A robot's thin front skin must pull off by hand and return to the same place. It weighs about 0.3 kg and has no flat surface inside, so it needs a part that joins it to a bracket on the chassis.

Datum: x forward from the bracket's front face, y from the middle, z from the line of the bracket's screws.

- Bracket: flat steel, y = ±105, from z = −16 upward.
- Two M5 cap heads stand out of it at y = ±64, 8.5 mm across and 5 mm high. They should locate the skin.
- Two magnets of 12 × 3 mm at y = ±88 are to hold against the steel.
- The skin's inner face, supplied as a surface, curves from about x = 58 in the middle to about x = 46 at y = ±105.
- 100 a year.

One side is flat and the other follows a curved skin. At 100 a year that suits printing, here in PETG, built up from the flat back.

The bar is as long as the bracket, 210 mm, and 28 mm tall. That gives a broad bonding face to a thin skin. The front copies the skin's inner surface and stays 0.1 mm back for the glue.

Four pockets in the back do the work. Two are 9 mm across and 6 mm deep and drop over the screw heads. With 0.25 mm of play all round, they carry the skin's weight and set its position. The heads don't reach the bottom, so the flat back meets the bracket.

The other two are 12.2 mm across and 3 mm deep. They hold the magnets flush, so only the bracket's paint lies between them and the steel. They sit outside the locators, near the ends, where they best resist a twist of the skin.

The part in CadQuery (millimetres):

```python
"""Front rail, drawn in the robot's coordinates: the brief's datum lies at x = 287, y = 0, z = 333."""

from math import hypot, radians, sin, sqrt, tan
import cadquery as cq

BASE_TOP = 383
FLOOR_Z = 100
CHASSIS_PLATE = 8
FLOOR_TOP = FLOOR_Z + CHASSIS_PLATE
DECK_UNDER = BASE_TOP - CHASSIS_PLATE
BRACKET_X, RAIL_Z, RAIL_HALF, RAIL_HEIGHT, LOCATOR_Y, MAGNET_Y = 285, 150, 105, 28, 64, 88
TOP_RAIL_Z = FLOOR_TOP + DECK_UNDER - RAIL_Z
SKIN_Y = 243
SKIN_LOW = 50
SKIN_TOP = 380
SKIN_WALL = 3
SKIN_DRAFT = 4
SKIN_BAND = 16
SKIN_ROOT = 170
SEAM = ((201, SKIN_LOW), (231, 205), (189, SKIN_TOP))  # x, z of the arc between side and end skins
SLOT_TOP = 226
FRONT_ROWS = ((SLOT_TOP, 276, 224, 326, 160, 350, 60), (305, 268, 224, 324, 160, 349, 60), (SKIN_TOP, 250, 222, 317, 158, 344, 60))
FRONT_ROUNDS = (70, 150, 400)


def mirrored(points):
    """Half an outline, closed by its image in the x axis."""
    return [*points, *((x, -y, r) for x, y, r in reversed(points))]


def corners(points):
    """Each corner of a closed outline, with its radius and the directions to its two neighbours."""
    for before, (x, y, r), after in zip([points[-1], *points], points, [*points[1:], points[0]]):
        corner = cq.Vector(x, y)
        yield corner, r, (cq.Vector(*before[:2]) - corner).normalized(), (cq.Vector(*after[:2]) - corner).normalized()


def seam_x(z):
    arc = cq.Edge.makeThreePointArc(*(cq.Vector(*point) for point in SEAM))
    center = arc.arcCenter()
    return center.x + sqrt(arc.radius() ** 2 - (z - center.y) ** 2)


def skin_plan(row, rounds, inset, shift):
    """Plan of an end skin at one row: a narrow band along the seam, then cheek, corner and nose."""
    z, *xy = row
    slope, band_x = tan(radians(SKIN_DRAFT)), seam_x(z) + SKIN_BAND
    half_plan = [
        (SKIN_ROOT - 2 * inset, SKIN_Y + slope * (seam_x(z) - SKIN_ROOT + 2 * inset), 0),
        (band_x, SKIN_Y - slope * SKIN_BAND, 0),
        *zip(xy[::2], xy[1::2], rounds),
    ]
    plan = cq.Workplane("XY", origin=(shift, 0, z))
    for i, (corner, r, back, on) in enumerate(corners(mirrored(half_plan))):
        half = back.getAngle(on) / 2
        inward = (back + on).normalized()
        corner = corner + inward * (inset / sin(half))
        if r:
            r -= inset
            start = corner + back * (r / tan(half))
            middle = corner + inward * (r / sin(half) - r)
            end = corner + on * (r / tan(half))
            plan = plan.lineTo(start.x, start.y).threePointArc((middle.x, middle.y), (end.x, end.y))
        elif i == 0:
            plan = plan.moveTo(corner.x, corner.y)
        else:
            plan = plan.lineTo(corner.x, corner.y)
    return plan.close().val()


def skin_body(rows, rounds, inset=0):
    slopes = [0, *((above[5] - below[5]) / (above[0] - below[0]) for below, above in zip(rows, rows[2:])), 0]
    return cq.Solid.makeLoft([skin_plan(row, rounds, inset, inset * (1 - hypot(1, slope))) for row, slope in zip(rows, slopes)])


z = TOP_RAIL_Z
back = BRACKET_X + 2
glue_line = 0.1

result = (
    cq.Workplane("XY", origin=(back, 0, z))
    .box(400 - back, 2 * RAIL_HALF, RAIL_HEIGHT, centered=(False, True, True))
    .edges("|Z")
    .fillet(3)
    .intersect(skin_body(FRONT_ROWS, FRONT_ROUNDS, SKIN_WALL + glue_line))
    .copyWorkplane(cq.Workplane("YZ", origin=(back, 0, z)))
    .pushPoints([(-LOCATOR_Y, 0), (LOCATOR_Y, 0)])
    .circle(9 / 2)
    .cutBlind(6)
    .pushPoints([(-MAGNET_Y, 0), (MAGNET_Y, 0)])
    .circle(12.2 / 2)
    .cutBlind(3)
)
```
